Each T-slot in a welding table is open below, right above a greased gear. Design a closed pocket to go under the slot, so that neither spatter nor a loose nut falls through. There are four slots per table, so 240 pieces a year.

Measure from the table's axis and its underside. The slot is 18 mm wide and ends at radius 274 mm. At its inner end is a 42 mm round eye, centred at radius 125. The T-nut's head is 28 mm square and hangs 10 mm below the underside; it must drop in through the eye and slide along. The gear's upper face turns with the table, 20 mm below the underside. The pinion that drives it stays in its place on the arm, between radius 200 and 276, and stands 1 mm higher than the gear. A milled spindle seat ends at radius 92, and a skirt begins at radius 315. Inside the skirt stands the rim of the gear's guard, which doesn't turn with the table: it runs from radius 293.5 to 295 and reaches up to 8 mm below the underside. The pocket carries no load beyond its own weight and whatever falls into it.

The pocket must be tight at its corners and fit in the 19 mm of height above the pinion. A folded sheet tray would need four corner welds each, 960 a year, so I mill it from S235 flat in one clamping. It is then one piece, with walls thick enough to weld to the table.

The cavity is 178 × 44 mm. It covers the 42 mm eye with 1 mm to spare at each side and runs from radius 102 to 280, past both ends of the slot. It is 11.5 mm deep, so the nut's head clears the floor by 1.5 mm. The corner radius of 9 mm lets a stout cutter do the work.

With 6 mm walls and a 3 mm floor the outside is 190 × 56 × 14.5 mm. That leaves 5.5 mm above the gear, 4.5 mm above the pinion and 4 mm to the spindle's seat. The outer corners pass at radius 287.4, 6 mm inside the guard's rim.

CAD program (OpenSCAD, mm):

```openscad
// Slot trough. The origin is the middle of its open top, on the table's underside at radius 191; x runs along the slot.

$fn = 96;

TROUGH_L = 190;
TROUGH_W = 56;
TROUGH_H = 14.5;
TROUGH_WALL = 6;
TROUGH_FLOOR = 3;
TROUGH_R = 9;
eps = 0.01;

module rounded_rectangle(length, width, r) {
    offset(r = r)
        square([length - 2 * r, width - 2 * r], center = true);
}

module trough() {
    difference() {
        translate([-TROUGH_L / 2, -TROUGH_W / 2, -TROUGH_H])
            cube([TROUGH_L, TROUGH_W, TROUGH_H]);
        translate([0, 0, TROUGH_FLOOR - TROUGH_H])
            linear_extrude(height = TROUGH_H - TROUGH_FLOOR + eps)
                rounded_rectangle(TROUGH_L - 2 * TROUGH_WALL, TROUGH_W - 2 * TROUGH_WALL, TROUGH_R);
    }
}

trough();
```
